Inside a 25 mm thick gear case in the forearm, a motor pinion drives a shaft that turns the wrist. You are to design the driven wheel and whatever carries it.

Distances run along the axis from the back of the rear bearing. Both bearings are 12×21×5, at 0 to 5 and 17 to 22. The pinion has 26 teeth of module 1, lies 33 mm away and is 9 mm wide, from 6 to 15. The case bore round the wheel is 44 mm. A lip seal for a 12 mm shaft sits at 23 to 26.

Beyond it a sliding sleeve with a 9 mm bore and a 3 mm keyway takes over the drive from 27 on. For service it slides forward until it begins at 41, and your part must then come out sideways. Peak torque is 5.5 N m. The case is filled with grease. 1,500 a year.

The centre distance gives 40 teeth, with a tip of 42 mm in the 44 mm bore. A separate wheel would need a key and an end stop on its shaft, and the short case has no room for them. So wheel and shaft are one piece, turned and hobbed in 16MnCr5, case-hardened, with journals and stub ground.

- Collars of 14.5 mm beside the teeth locate the two bearings. The journals are 12.01, for a light press fit.
- The front journal runs on to 26.5, so the seal's lip has a ground track.
- The stub is 9 mm thick and ends at 40, 1 mm short of the retracted sleeve, so the unit lifts out sideways.
- A 3 mm key sits in a seat 1.8 mm deep. On the 7.2 mm left, 5.5 N m gives 16 × 5,500/(π × 7.2³) = 75 MPa of torsion.

The model, in CadQuery:

```python
"""J5 wheel, about z. The back of the rear bearing, from which the brief measures, lies at z = 534."""

import math
import cadquery as cq

PRESS = 0.02
LEAD_IN = 0.4
BACKLASH = 0.08
J5_MOTOR_X = 526
J5_CASE_L = 25
J5_WHEEL_TEETH = 40
WHEEL_BEARING = (12, 21, 5)


def polar(r, angle):
    return r * math.cos(math.radians(angle)), r * math.sin(math.radians(angle))


def tip(module, count):
    return module * (count + 2)


def involute(r, base):
    angle = math.acos(min(base / r, 1))
    return math.tan(angle) - angle


def half_gap(r, module, count, backlash=BACKLASH):
    """Half the angle between two 20 degree involute teeth at a radius."""
    pitch = module * count / 2
    base = pitch * math.cos(math.radians(20))
    return math.degrees(math.pi / 2 / count + backlash / 2 / pitch + involute(r, base) - involute(pitch, base))


def tooth_gaps(m, count, start, end):
    """What the hob takes away."""
    pitch = m * count / 2
    radii = [pitch - 1.25 * m, max(pitch - 0.9 * m, pitch * math.cos(math.radians(20))), pitch + 0.2 * m, pitch + 1.1 * m]

    def flank(k, side):
        return [polar(r, (k + 0.5) * 360 / count + side * half_gap(r, m, count)) for r in radii]

    outline = cq.Workplane("XY", origin=(0, 0, start)).circle(pitch + 3 * m).moveTo(*flank(0, -1)[3])
    for k in range(count):
        a, b, following = flank(k, -1), flank(k, 1), flank(k + 1, -1)
        outline = (
            outline.threePointArc(a[2], a[1])
            .lineTo(*a[0])
            .lineTo(*b[0])
            .lineTo(*b[1])
            .threePointArc(b[2], b[3])
            .lineTo(*following[3])
        )
    return outline.close().extrude(end - start)


def keyseat(width, shaft, start, end):
    """DIN 6885 A seat in a shaft, toward +x."""
    floor = shaft / 2 - 0.6 * width
    return (
        cq.Workplane("YZ", origin=(floor, 0, (start + end) / 2))
        .slot2D(end - start, width, 90)
        .extrude(shaft / 2 + 1 - floor)
    )


J5_SPUR_X = J5_MOTOR_X + 14
J5_CASE_END = J5_MOTOR_X + J5_CASE_L
STUB_D = 9
STUB_END = 574
COUPLING_L = 27
COUPLING_X = STUB_END + 0.5 - COUPLING_L / 2
STUB_KEY = (3, STUB_D, STUB_END - 12, STUB_END - 2)
WHEEL_JOURNAL = WHEEL_BEARING[0] + PRESS / 2

journal_r = WHEEL_JOURNAL / 2
shoulder_r = 14.5 / 2
tip_r = tip(1, J5_WHEEL_TEETH) / 2
stub_r = STUB_D / 2
back = J5_SPUR_X - 6
wheel_end = J5_SPUR_X + 9
journal_end = COUPLING_X - 0.5

# Half section (r, z), with a lead-in chamfer on each corner that stands out
half_section = [
    (0, back),
    (journal_r - LEAD_IN, back),
    (journal_r, back + LEAD_IN),
    (journal_r, J5_SPUR_X - 1),
    (shoulder_r - LEAD_IN, J5_SPUR_X - 1),
    (shoulder_r, J5_SPUR_X - 1 + LEAD_IN),
    (shoulder_r, J5_SPUR_X),
    (tip_r - LEAD_IN, J5_SPUR_X),
    (tip_r, J5_SPUR_X + LEAD_IN),
    (tip_r, wheel_end - LEAD_IN),
    (tip_r - LEAD_IN, wheel_end),
    (shoulder_r, wheel_end),
    (shoulder_r, J5_CASE_END - LEAD_IN),
    (shoulder_r - LEAD_IN, J5_CASE_END),
    (journal_r, J5_CASE_END),
    (journal_r, journal_end - LEAD_IN),
    (journal_r - LEAD_IN, journal_end),
    (stub_r, journal_end),
    (stub_r, STUB_END - LEAD_IN),
    (stub_r - LEAD_IN, STUB_END),
    (0, STUB_END),
]

result = (
    cq.Workplane("XZ")
    .polyline(half_section)
    .close()
    .revolve(360, (0, 0, 0), (0, 1, 0))
    .cut(tooth_gaps(1, J5_WHEEL_TEETH, J5_SPUR_X, wheel_end))
    .cut(keyseat(*STUB_KEY))
)
```
